Design the end flange of a lift's cross beam. The beam is a 60 mm wide, 100 mm high tube, and it must come off its hanger again on site.

Origin on the beam's axis. The hanger is a flat plate 130 mm wide, from 62 below to 58 above the axis, and will be cut to match your part. A 10 mm rib stands on the middle of its far side. Shims go between flange and hanger.

The joint passes 2.1 kN·m in the vertical plane. Fitters have only hand tools. With two beams a lift and ten lifts a year, we need 40.

The hanger's width sets the flange at 130 mm. A height of 110 leaves 5 mm above and below the tube for the weld.

Four M12 bolts at ±48 and ±28 mm stand beside the tube. Their heads clear its wall by at least 7 mm, which leaves room for the side welds, and the nuts stay well away from the hanger's rib.

With the flange pivoting on its lower edge, the two upper bolts pull 11.4 kN each. That acts 18 mm from the tube's wall: 11,400 × 18 / (55 × 10² / 6) = 224 MPa in a 10 mm plate. At 8 mm it would be 350, right at the yield of S355.

Holes are 13.5 mm and laser-cut with the outline. The plate is symmetric both ways, so it can't be fitted wrongly. It is painted with the beam.

The model, in CadQuery:

```python
"""Lift beam plate."""

import cadquery as cq

THIN = 10
CLEAR = {4: 4.5, 6: 6.6, 8: 9, 10: 11, 12: 13.5, 16: 18, 20: 22}  # clearance holes
LIFT_PLATE = (130, 110)
LIFT_BOLTS = [(y, z) for y in (-48, 48) for z in (-28, 28)]
corner = 5

result = (
    cq.Workplane("XY")
    .box(*LIFT_PLATE, THIN)
    .edges("|Z")
    .fillet(corner)
    .faces(">Z")
    .workplane(origin=(0, 0, 0))
    .pushPoints(LIFT_BOLTS)
    .hole(CLEAR[12])
)
```
